Two rotor shafts of a screw compressor end in a cast-iron bearing housing, which needs a tight cover at its rear. Positions in mm from the male shaft's axis, x toward the female shaft, y up.
- The female axis is at x 56. The bearing bores are 52 (male) and 47 (female), each with a 1 mm chamfer at the mouth.
- In each bore a sleeve ends level with the housing's face, and the cover must keep it in. The sleeves' own bores are 46 and 41.
- Six M6 screws: (-27.2, ±22.8), (83.2, ±22.8), (28, ±35.5).
- Oil from the male bearings must cross to the female side behind the shafts, as the only drain is there.
- A hose coupling passes below. Stay within 45 of the axes' plane, and within 18 of the face, screw heads included.
- Hot oil, up to 105 °C and 10 bar.
- 400 a year.

Milled from flat bar, the cover is a 10 mm plate of S235 with round ends, 140 x 84 mm. A shape this simple needs no casting pattern. With the M6 heads it stands 16 mm high, inside the 18 allowed, and its edge lies 42 mm from the axes' plane.

A pocket 40 mm wide and 3 mm deep joins both shaft ends, so the male side's oil can cross. It is narrower than the sleeves' bores of 46 and 41 mm, so the plate still bears on the sleeves, except where the pocket runs between them.

An oval groove for a 2 mm O-ring runs 29.5 mm from the axes, outside the bores and inside the screws, which therefore needn't seal. The pressure acts on 56 x 59 + π x 29.5² = 6040 mm², so each screw holds 1.0 kN at 10 bar. Taken as a strip between screws 71 mm apart, the 7 mm left under the pocket sees (29.5 x 35.5 - 29.5² / 2) x 6 / 7² = 75 MPa.

CAD program (build123d, mm):

```python
"""End cover."""

import math
from collections import namedtuple
from build123d import *

UP = (0, 0, 1)
BOTH = (-1, 1)
HOME = Location()
CUT = Mode.SUBTRACT
DRILL_POINT = 140
GROOVE_WIDTH = 1.3
GROOVE_DEPTH = 0.75
CLEAR = {3: 3.4, 4: 4.5, 5: 5.5, 6: 6.6, 8: 9, 10: 11}
ROTOR_CENTRES = 56
COVER_R, COVER_T, COVER_BOLT_R, COVER_SEAL_R = 42, 10, 35.5, 29.5


def polar(radius, degrees):
    return radius * math.cos(math.radians(degrees)), radius * math.sin(math.radians(degrees))


def rounded_path(points, radii, closed=False):
    """Lines from point to point, with an arc at each corner that has a radius."""
    points, corners = [Vector(p) for p in points], []
    for k, (p, radius) in enumerate(zip(points, radii)):
        if not radius:
            corners.append((p, None, p))
            continue
        back, on = (points[k - 1] - p).normalized(), (points[(k + 1) % len(points)] - p).normalized()
        half = math.acos(back.dot(on)) / 2
        leg = radius / math.tan(half)
        corners.append((p + back * leg, p + (back + on).normalized() * (radius / math.sin(half) - radius), p + on * leg))
    edges = []
    for k, (start, middle, end) in enumerate(corners):
        if middle is not None:
            edges.append(Edge.make_three_point_arc(start, middle, end))
        following = corners[(k + 1) % len(corners)][0]
        if (closed or k < len(corners) - 1) and (following - end).length > 1e-6:
            edges.append(Edge.make_line(end, following))
    return edges


def outline(points):
    """A closed outline in XY from (x, y) or (x, y, corner radius)."""
    return Wire(rounded_path([p[:2] for p in points], [p[2] if len(p) > 2 else 0 for p in points], closed=True))


def oblong(x, y, width, height, radius=0):
    return outline([(x + a * width / 2, y + b * height / 2, radius) for a, b in ((-1, -1), (1, -1), (1, 1), (-1, 1))])


def prism(wires, z0, z1, mode=Mode.ADD, place=HOME, pierced=()):
    """Extrudes one outline, or each of several, from z0 to z1."""
    add([place * Pos(0, 0, z0) * Solid.extrude(Face(w, list(pierced)), (0, 0, z1 - z0)) for w in (wires if isinstance(wires, list) else [wires])], mode=mode)


def face_groove(shape, size, cord, z, sign):
    """An O-ring's groove in a face, on both sides of the outline shape(size)."""
    half = GROOVE_WIDTH * cord / 2
    prism(shape(size + half), z, z + sign * GROOVE_DEPTH * cord, CUT, pierced=[shape(size - half)])


Hole = namedtuple("Hole", "mouths along d depth end finish size length", defaults=(None, None, 0))


def drilled(d, depth, mouths, along, end="point"):
    """Holes at full diameter to a depth; they end in the drill's "point", "flat" or "through"."""
    return Hole([Vector(m) for m in mouths], Vector(along), d, depth, end)


def level(z, centres=((0, 0),)):
    return [(x, y, z) for x, y in centres]


def drill(table):
    for hole in table:
        r, point = hole.d / 2, hole.d / 2 / math.tan(math.radians(DRILL_POINT / 2)) * (hole.end == "point")
        wall = [(hole.size[0] / 2, 0), (hole.size[0] / 2, hole.length)] if hole.finish else []
        wall += [(r, hole.length), (r, hole.depth)] * (hole.depth > hole.length)
        cutter = Solid.revolve(Plane.XZ * Face(outline([(0, 0), *wall, (0, hole.depth + point)])), 360, Axis.Z)
        add([Plane(mouth, z_dir=hole.along).location * cutter for mouth in hole.mouths], mode=CUT)


MESH_X = ROTOR_CENTRES / 2
COVER_BOLTS = [(MESH_X + s * (MESH_X + x), s * y) for s in BOTH for x, y in (polar(COVER_BOLT_R, -40), polar(COVER_BOLT_R, 40), (-MESH_X, COVER_BOLT_R))]


def round_both(radius):
    """An outline round both rotor axes."""
    return oblong(MESH_X, 0, ROTOR_CENTRES + 2 * radius, 2 * radius, radius)


COVER_HOLES, OIL_ROOM = [drilled(CLEAR[6], COVER_T, level(0, COVER_BOLTS), UP, "through")], (20, 3)


def cover_plate():
    prism(round_both(COVER_R), 0, COVER_T)
    drill(COVER_HOLES)
    face_groove(round_both, COVER_SEAL_R, 2, 0, 1)


with BuildPart() as cover:
    cover_plate()
    prism(round_both(OIL_ROOM[0]), 0, OIL_ROOM[1], CUT)

result = cover.part
```
